- Lower arm of a sliding fork that turns with a yaw servo's horn.
- Datum: the yaw axis at x = 0; x negative toward the slide; height from the arm's underside.
- Horn: on top, 26 mm across, eight M2.5 threads on a 22 mm circle. It must be centred. Its face lies 1 mm lower than the foot of the fork's post.
- Post: 12 × 32 mm foot at x = −30, M3 threads at y = ±9.
- Guide rail underneath: steel, 9 mm wide, 6.5 mm high, 86 mm long, centred on x = −56, holes for M3 at ±10 and ±30 mm from its middle.
- The arm runs through a slot 33.2 mm wide. A bracket stands at x = −100 with the slide in, and the slide can overrun by 0.5 mm.
- Loads: 10.6 N m about the yaw axis; 16 N m bending where the rail's carriage holds it.
- Seven a year, for indoor use.

Bending decides this part. A 32 × 4 mm plate alone would see 16,000 / 85 = 188 MPa. The steel rail under it is over three times as stiff (206 mm⁴ × 200 GPa against 171 × 71), so between the rail's screw holes the plate keeps less than a quarter of the moment.

The outline, 115 mm long, is laser-cut from 4 mm 7075-T6; the faces that locate other parts are then milled. It ends at x = −99, which leaves 0.5 mm to the bracket after an overrun. The last 20 mm are 14 mm wide.

A groove 9.1 mm wide and 0.5 mm deep keeps the rail straight, and leaves 3.5 mm for its M3 threads. On top, a recess 26.06 mm across and 1 mm deep centres the horn. Its eight screws pass through the 2.5 mm left between that recess and a spot face below. The post's screws are countersunk in the underside.

The model, in build123d:

```python
"""Fork bottom."""

from collections import namedtuple
from math import cos, radians, sin
from build123d import *

LINK = 145  # yaw axis to pitch axis, slide run in
PITCH_OF = {2: 0.4, 2.5: 0.45, 3: 0.5, 4: 0.7, 8: 2}
CLEAR = {2: 2.2, 2.5: 2.7, 3: 3.4}
SINK = {2.5: 5.6, 3: 6.8}  # countersinks for ISO 10642
CUTTER_R = 3.2  # inside corners of milled pockets
Area = namedtuple("Area", "x0 x1 y0 y1 r", defaults=[CUTTER_R])
Holes = namedtuple("Holes", "spots along d depth kind head", defaults=["clear", None])  # kind: clear, reamed, seat (reamed, blind), tapped or blind (tapped); head: (diameter, depth), depth 0 for a countersink
UP = (0, 0, 1)
DOWN = (0, 0, -1)
BOTH = (-1, 1)


def ring(diameter, angles, z):
    return [(diameter / 2 * cos(radians(a)), diameter / 2 * sin(radians(a)), z) for a in angles]


def drilled_depth(holes):
    return holes.depth + 4 * PITCH_OF[holes.d] if holes.kind == "blind" else holes.depth


Servo = namedtuple("Servo", "width length depth nose horn_d horn_out horn_t")
JOINT = Servo(33.5, 58.5, 44, 13.75, 26, 2.6, 4.6)  # Dynamixel X540 envelope
HORN_CIRCLE = 22
HORN_ANGLES = [22.5 + 45 * k for k in range(8)]
HORN_WINDOW = 16
FRONT_WALL = 60  # from the pitch axis
REAR_WALL = 73
RAIL_L = 86
RAIL_W = 9
RAIL_AT = 16  # with the slide run in
RAIL_SPOTS = (-30, -10, 10, 30)
GROOVE_H, GROOVE_PLAY = 0.5, 0.05  # the groove's depth, and its play on each side of the rail
RAIL_GROOVE_HALF = RAIL_W / 2 + GROOVE_PLAY
PLATE_T = 3
GUIDE_T = 4
FORK_HALF = 16
HORN_SEAT = Holes([(0, 0, GUIDE_T)], DOWN, JOINT.horn_d + 0.06, 1)  # centres the horn in the fork's lower tine
FRONT_RAIL_X = FRONT_WALL + RAIL_AT - LINK
REAR_RAIL_X = REAR_WALL + RAIL_AT - LINK
SHANK_HALF = 7
REAR_SHANK = 20
WEB_AT = -30
WEB_SPOT = 9
HORN_SPOT_FACE = Holes([(0, 0, 0)], UP, 28, GROOVE_H)  # the rail's groove runs out into it
BOTTOM_HORN_HOLES = Holes(ring(HORN_CIRCLE, HORN_ANGLES, GROOVE_H), UP, CLEAR[2.5], GUIDE_T - GROOVE_H - HORN_SEAT.depth)
FORK_WINDOW = HORN_WINDOW - 4
FRONT_GROOVE, REAR_GROOVE = (Area(at - RAIL_L / 2 - 5, at + RAIL_L / 2 + CUTTER_R, -RAIL_GROOVE_HALF, RAIL_GROOVE_HALF) for at in (FRONT_RAIL_X, REAR_RAIL_X))
FRONT_RAIL_HOLES, REAR_RAIL_HOLES = (Holes([(at + x, 0, GROOVE_H) for x in RAIL_SPOTS], UP, 3, GUIDE_T - GROOVE_H, "tapped") for at in (FRONT_RAIL_X, REAR_RAIL_X))
TOP_WEB_HOLES, BOTTOM_WEB_HOLES = (Holes([(WEB_AT, s * WEB_SPOT, z) for s in BOTH], way, CLEAR[3], t, "clear", (SINK[3], 0))
                                   for z, way, t in ((PLATE_T, DOWN, PLATE_T), (0, UP, GUIDE_T)))


def areas(*shapes):
    """A sketch of rounded rectangles."""
    with BuildSketch() as sketch:
        for a in shapes:
            with Locations(((a.x0 + a.x1) / 2, (a.y0 + a.y1) / 2)):
                RectangleRounded(a.x1 - a.x0, a.y1 - a.y0, a.r) if a.r else Rectangle(a.x1 - a.x0, a.y1 - a.y0)
    return sketch.sketch


def drill(*patterns):
    """Cuts hole patterns into the part that is being built."""
    cut = dict(align=(Align.CENTER, Align.CENTER, Align.MAX), mode=Mode.SUBTRACT)
    for holes in patterns:
        with Locations(*[Plane(spot, z_dir=-Vector(holes.along)) for spot in holes.spots]):
            Cylinder(holes.d / 2, holes.depth, **cut)
            if holes.kind == "blind":
                Cylinder((holes.d - PITCH_OF[holes.d]) / 2, drilled_depth(holes), **cut)
            if holes.head and holes.head[1]:
                Cylinder(holes.head[0] / 2, holes.head[1], **cut)
            elif holes.head:
                Cone(holes.d / 2, holes.head[0] / 2, (holes.head[0] - holes.d) / 2, **cut)


def shanked(rail_x, shank, end, half):
    """A plate that reaches back to the end of its rail."""
    tail = rail_x - RAIL_L / 2
    with BuildSketch() as outline:
        add(areas(Area(tail + shank, end, -half, half, 0), Area(tail, end, -SHANK_HALF, SHANK_HALF, 0)))
        fillet(outline.vertices(), 2)
    return outline.sketch


def tine_outline(tail):
    with BuildSketch() as outline:
        add(areas(Area(tail, 0, -FORK_HALF, FORK_HALF, 2), Area(tail / 2, 0, -FORK_HALF, FORK_HALF, 0)))
        Circle(FORK_HALF)
        Circle(FORK_WINDOW / 2, mode=Mode.SUBTRACT)
    return outline.sketch


def fork_bottom_outline():
    with BuildSketch() as outline:
        add([tine_outline(REAR_RAIL_X), shanked(REAR_RAIL_X, REAR_SHANK, WEB_AT, FORK_HALF)])
    return outline.sketch


with BuildPart() as plate:
    extrude(fork_bottom_outline(), GUIDE_T, dir=UP)
    extrude(areas(REAR_GROOVE), GROOVE_H, mode=Mode.SUBTRACT)
    drill(HORN_SEAT, HORN_SPOT_FACE, BOTTOM_HORN_HOLES, REAR_RAIL_HOLES, BOTTOM_WEB_HOLES)

result = plate.part
```
